60 a year, to hold down an upright 12 kg battery in a transport robot. A technician removes the part at each battery change.

Datum: top of the control tray, z 0; y across the battery, x 0 in the part's own middle. The battery is 170 wide in y and stands up to z 92. Its handle comes as near as x -30, and its top ends at x 44.5. A foam pad, 8 thick, lies between part and battery and should be squeezed by about a third. The tray beside the battery has M5 fixing points at (±14, ±120), open from above.

Stops reach 5.5 m/s²: 66 N sideways on the battery, half of it at the top. The foot is located by others. Dry, indoors.

It has to reach over the battery and down to the tray on both sides, and come off with a few screws. One strip bent to a top hat does that: 2.28 mm mild steel, laser-cut and zinc plated.

The legs stand 172 mm apart, 1 mm clear of the battery on each side. The hat is 99.7 mm high, so its crown's underside lies at z 97.4. That leaves 5.4 mm for the 8 mm pad, squeezed by 2.6. The pad takes up the battery's height tolerance and keeps it from rattling.

A width of 50 mm leaves 5 mm to the handle and gives room for two M5 screws in each foot, 28 mm apart, so that the feet can't twist.

If one leg alone took the 33 N at the top, it would bend with 33 x 97 / 43 = 74 MPa.

The part in build123d (millimetres):

```python
"""Battery strap. It spans the battery, with its feet on the control tray at z = 0. It is drawn a quarter turn from the brief's datum: here x runs across the battery."""

from build123d import *

WHEEL_D = 156.5
AXLE_Z = WHEEL_D / 2
HOUSING_H = 66
RISER_T = 7.94
BASE_TOP = AXLE_Z - HOUSING_H / 2 - RISER_T
BULKHEAD_TOP = 232
BRACKET_T, BRACKET_R = 2.28, 2.28
BATTERY = (165, 170, 290)
BATTERY_PLAY = 1
PAD_T = 8
PAD_SQUEEZE = 2.6
PAN_T = 3.04
BATTERY_Z = BASE_TOP + PAN_T
TRAY_T = 6.35
TRAY_TOP = BULKHEAD_TOP + TRAY_T
LIP_Y, STRAP_X, STRAP_W, STRAP_SPAN, STRAP_PITCH = 120, 130, 50, 256, 28
STRAP_SCREWS = [(STRAP_X + s * STRAP_PITCH / 2, y) for s in (-1, 1) for y in (-LIP_Y, LIP_Y)]
CLEAR = {3: 3.4, 4: 4.5, 5: 5.5, 6: 6.6, 8: 9}  # ISO 273, medium


def drilled(plane, points, d, depth):
    """Plain holes from a plane down, as a tool body."""
    with BuildPart() as tool:
        with BuildSketch(plane):
            with Locations(*points):
                Circle(d / 2)
        extrude(amount=-depth)
    return tool.part


def folded(middle_line, thickness, radius):
    """The section of a bent sheet from the corners of its middle line."""
    with BuildSketch() as section:
        with BuildLine():
            FilletPolyline(*middle_line, radius=radius + thickness / 2)
        trace(line_width=thickness)
    return section.sketch


def hat(inside, span, height, length):
    """A top-hat bracket along y: feet on z = 0, crown up to height."""
    x, low, high = inside / 2 + BRACKET_T / 2, BRACKET_T / 2, height - BRACKET_T / 2
    section = folded([(-span / 2, low), (-x, low), (-x, high), (x, high), (x, low), (span / 2, low)], BRACKET_T, BRACKET_R)
    with BuildPart() as bracket:
        extrude(Plane.XZ * section, amount=length / 2, both=True)
        fillet(bracket.edges().filter_by(Axis.Z).filter_by(lambda e: abs(e.center().X) > span / 2 - 0.1), 4)
    return bracket.part


STRAP_H = BATTERY_Z + BATTERY[2] + PAD_T - PAD_SQUEEZE + BRACKET_T - TRAY_TOP

with BuildPart() as strap:
    add(hat(BATTERY[1] + 2 * BATTERY_PLAY, STRAP_SPAN, STRAP_H, STRAP_W))
    add(drilled(Plane.XY.offset(BRACKET_T), [(y, x - STRAP_X) for x, y in STRAP_SCREWS], CLEAR[5], BRACKET_T), mode=Mode.SUBTRACT)

result = strap.part
```
